On top of a servo motor, a box has to carry the power receptacle and protect the wiring under it. Take y up from the housing's flat top, z rearward from the receptacle's seat, x from the middle.

The receptacle faces forward with its axis at y 37. It has a 46 mm square flange with M3 screws on a 37 mm square, a 33 mm barrel, and reaches 12 mm back. The housing has M4 threads at x ±19.5, z −4.5 and 32.5. Between box and housing lies a rubber gasket, 44 x 29 x 1 mm, centred at z 14, to be squeezed to 0.8 mm. Two wire plugs stand up through it round x −3, z 18, to y 18. An earth lug stands at x 12, z 6 to 20.

Two more earth lugs need an M4 screw inside, reached from the front before the receptacle goes on. Keep below y 75 and ahead of z 43, where an earthing lug of the rear shield stands up. Sealing is IP54; 12,000 a year.

The box is hollow from two directions: the front, for the receptacle, and below, for the leads. A die casting in A380 with one side core makes both openings, and only the seats and holes need machining.

The head is 48 mm wide and 28 mm deep, just over the receptacle's flange, and tops out at y 61.6. The neck below narrows to 44 mm with walls of about 3.5 mm. The foot reaches 9 mm beyond the head at front and back, so a driver reaches all four M4 screws from above while the receptacle is off.

A recess 0.8 mm deep in the foot takes the 1 mm gasket. The metal round it is a hard stop, so the squeeze is always 20%, however tight the screws.

Bosses in the head's corners give the M3 screws 7.5 mm of thread. The earth screw has its own boss on the rear wall, faced at z 23.5, in line with the open front.

The model, in build123d:

```python
"""Connector box."""

import functools
import math
from build123d import *

FRAME = 130
HALF = FRAME / 2
CLEAR = {3: 3.4, 4: 4.5, 6: 6.6}  # ISO 273, medium
TAP_DRILL = {3: 2.5, 4: 3.3, 6: 5}
PITCH = {3: 0.5, 4: 0.7, 6: 1}
STOCK = 0.6  # on machined faces
WALL = 3.5
DRAFT_OUT, DRAFT_IN = 1.5, 3
ROOT_R = 0.8  # at the foot of ribs and bosses
GASKET_SET = 0.8
BOX_L = 28
BOX_W, BOX_R, BOX_CROWN, BOX_NECK = 48, 7, 0.8, 44
BOX_PARTING = 1.5  # the face stands this far before the neck
FOOT_T, FOOT_OUT, FOOT_SEAT, FOOT_SPOT = 6.6, 9, 6, 7.5
FOOT_X = 19.5
FOOT_Z = (-FOOT_OUT / 2, BOX_L + FOOT_OUT / 2)
CONNECTOR_Y = 102  # above the motor's axis, which lies HALF below the housing's top
BOX_RISE = CONNECTOR_Y - HALF
SEAT_W = 44.6
SEAT_L = 29.6
SEAT_R = 4.5
BOX_THREAD = 7.5
STUD_X, STUD_Y, STUD_Z, STUD_BOSS, STUD_THREAD = 10, BOX_RISE - 3, 23.5, 9, 8.6  # the box's earth screw, on a faced boss masked from the paint
POWER = dict(flange=46, t=3, holes=37, shell=42, front=21, barrel=33, back=6)  # M42 x 1.5 coupling


def slope(angle, length):
    return length * math.tan(math.radians(angle))


def corners_of(x, y):
    return [(x, y), (-x, y), (-x, -y), (x, -y)]


def rounding(before, corner, after):
    """Start, middle and end of the arc that rounds a corner (x, y, radius)."""
    here = Vector(*corner[:2])
    back, on = (Vector(*before[:2]) - here).normalized(), (Vector(*after[:2]) - here).normalized()
    half, radius = math.acos(back.dot(on)) / 2, corner[2]
    leg = radius / math.tan(half)
    return here + back * leg, here + (back + on).normalized() * (radius / math.sin(half) - radius), here + on * leg


def outline(corners, plane=Plane.XY):
    """A face through corners (x, y) or (x, y, radius)."""
    if sum(a[0] * b[1] - a[1] * b[0] for a, b in zip(corners, corners[1:] + corners[:1])) < 0:
        corners = corners[::-1]
    bends = [rounding(a, b, c) if len(b) == 3 else [Vector(*b)] for a, b, c in zip(corners[-1:] + corners[:-1], corners, corners[1:] + corners[:1])]
    edges = []
    for bend, following in zip(bends, bends[1:] + bends[:1]):
        if len(bend) == 3:
            edges.append(Edge.make_three_point_arc(*bend))
        edges.append(Edge.make_line(bend[-1], following[0]))
    return plane * Face(Wire(edges))


def section(corners):
    """A half section (radius, z) to revolve."""
    return outline(corners, Plane.XZ)


def drill_depth(size, thread, run_out=3):
    return thread + run_out * PITCH[size]


def tapped(size, thread, run_out=3):
    """A blind tapped hole from z = 0 down, with the drill's point."""
    core, depth = TAP_DRILL[size] / 2, drill_depth(size, thread, run_out)
    with BuildPart() as hole:
        revolve(section([(0, 0), (size / 2, 0), (size / 2, -thread), (core, -thread), (core, -depth), (0, -depth - slope(31, core))]), Axis.Z)
    return hole.part


def facing_up(y):
    """A plane at height y that looks up: its own y runs forward, toward -z."""
    return Plane(origin=(0, y, 0), x_dir=(1, 0, 0), z_dir=(0, 1, 0))


def looking_forward(z):
    return Plane(origin=(0, 0, z), x_dir=(-1, 0, 0), z_dir=(0, 0, -1))


POWER_HOLES = corners_of(POWER["holes"] / 2, POWER["holes"] / 2)
FOOT_HOLES = [(x, z) for z in FOOT_Z for x in (-FOOT_X, FOOT_X)]
STANDING = (Align.CENTER, Align.CENTER, Align.MIN)


def flank(half, top, foot, draft, rooted):
    """One side of a rib or boss. A rooted one runs out into the floor at `foot` with a radius."""
    spread, sunk = half + slope(draft, abs(foot - top)), foot + math.copysign(1, foot - top)
    return [(half, top), (spread, foot, ROOT_R), (spread + 1.5 * ROOT_R, foot), (spread + 1.5 * ROOT_R, sunk)] if rooted else [(half, top), (spread, foot)]


def boss(d, top, foot, draft, rooted=False):
    side = flank(d / 2, top, foot, draft, rooted)
    with BuildPart() as post:
        revolve(section([(0, top), *side, (0, side[-1][1])]), Axis.Z)
    return post.part


FOOT_STOCK = 1.2
THROAT_W, THROAT_L, THROAT_Z = BOX_NECK - 2 * WALL, BOX_L - BOX_PARTING - 2 * WALL + 1, (BOX_L + BOX_PARTING) / 2
THROAT_H = 14.5  # above it the throat narrows between the screw bosses
FOOT_MIDDLE = sum(FOOT_Z) / 2


def box_room():
    """The core behind the receptacle, with a boss in each corner."""
    with BuildPart() as room:
        with BuildSketch(Plane.XY.offset(-STOCK)) as mouth:
            with Locations((0, BOX_RISE)):
                Rectangle(BOX_W - 8, BOX_W - 8)
            with Locations(*[(x, BOX_RISE + y) for x, y in POWER_HOLES]):
                Circle(3.6, mode=Mode.SUBTRACT)
            fillet(mouth.vertices(), 2)
        extrude(amount=BOX_L - WALL + STOCK, taper=2)
        with Locations((STUD_X, STUD_Y)):
            add(boss(STUD_BOSS, STUD_Z - STOCK, BOX_L, DRAFT_IN), mode=Mode.SUBTRACT)
    return room.part


def box_slide(reach=FOOT_STOCK + 1):
    """The side core that opens the foot for the leads."""
    with BuildPart() as core:
        with BuildSketch(facing_up(-reach)):
            with Locations((0, -THROAT_Z)):
                RectangleRounded(THROAT_W + 2 * slope(DRAFT_IN, reach), THROAT_L + 2 * slope(DRAFT_IN, reach), 3 + slope(DRAFT_IN, reach))
        extrude(amount=reach + THROAT_H, taper=DRAFT_IN)
        with BuildSketch(facing_up(THROAT_H)):
            with Locations((0, -THROAT_Z)):
                RectangleRounded(POWER["holes"] - 9, THROAT_L - 3, 3)
        extrude(amount=5.5, taper=DRAFT_IN)
    return core.part


@functools.cache
def box_casting():
    half, neck, parting = BOX_W / 2, BOX_NECK / 2, Plane.XY.offset(BOX_PARTING)
    head = [(-half, BOX_RISE - half, BOX_R), (half, BOX_RISE - half, BOX_R), (half, BOX_RISE + half, BOX_R), (0, BOX_RISE + half + BOX_CROWN, 300), (-half, BOX_RISE + half, BOX_R)]
    foot = [(-half, -FOOT_STOCK), (half, -FOOT_STOCK), (half, FOOT_T), (-half, FOOT_T)]
    with BuildPart() as casting:
        extrude(outline(foot, parting), BOX_L + FOOT_OUT - BOX_PARTING, taper=1)
        extrude(outline(foot, looking_forward(BOX_PARTING)), FOOT_OUT + BOX_PARTING, taper=DRAFT_OUT)
        upright = casting.edges().filter_by(lambda e: abs(e.tangent_at(0.5).Y) > 0.9).group_by(Axis.Z)
        fillet(upright[0] + upright[-1], 3)
        with BuildSketch(parting) as body:
            add(outline(head))
            with Locations((0, (BOX_RISE + 2) / 2)):
                Rectangle(BOX_NECK, BOX_RISE - 2)
            fillet([v for v in body.vertices() if abs(abs(v.X) - neck) < 0.01 and v.Y > FOOT_T], 2)
        extrude(amount=BOX_L - BOX_PARTING, taper=1)
        fillet([e for e in casting.edges() if abs(e.center().Z - BOX_L) < 0.01 and e.center().Y > FOOT_T], 2)
        extrude(outline(head, looking_forward(BOX_PARTING)), BOX_PARTING + STOCK, taper=DRAFT_IN)
        with Locations((STUD_X, STUD_Y)):
            add(boss(STUD_BOSS - 0.5, BOX_L + FOOT_OUT, BOX_L, DRAFT_OUT, rooted=True))
        add(box_room(), mode=Mode.SUBTRACT)
        add(box_slide(), mode=Mode.SUBTRACT)
    return casting.part


with BuildPart() as box:
    add(box_casting())
    split(bisect_by=facing_up(0), keep=Keep.TOP)
    with BuildSketch(facing_up(0)):
        with Locations((0, -FOOT_MIDDLE)):
            RectangleRounded(SEAT_W, SEAT_L, SEAT_R)
    extrude(amount=GASKET_SET, mode=Mode.SUBTRACT)  # the foot round it is the gasket's hard stop
    with Locations((0, BOX_RISE, 0)):
        Box(BOX_W + 4, BOX_W + 4, 2, align=(Align.CENTER, Align.CENTER, Align.MAX), mode=Mode.SUBTRACT)
    with Locations(*[facing_up(FOOT_T + 1).location * Pos(x, -z) for x, z in FOOT_HOLES]):
        CounterBoreHole(CLEAR[4] / 2, FOOT_SPOT / 2, FOOT_T + 1 - FOOT_SEAT, FOOT_T + 2)
    with Locations(*[Pos(x, BOX_RISE + y, 0) * Rot(180, 0, 0) for x, y in POWER_HOLES]):
        add(tapped(3, BOX_THREAD), mode=Mode.SUBTRACT)
    with Locations(Pos(STUD_X, STUD_Y, STUD_Z) * Rot(180, 0, 0)):
        Cylinder(STUD_BOSS / 2 + 0.5, 2 * STOCK, align=STANDING, mode=Mode.SUBTRACT)
        add(tapped(4, STUD_THREAD), mode=Mode.SUBTRACT)

result = box.part
```
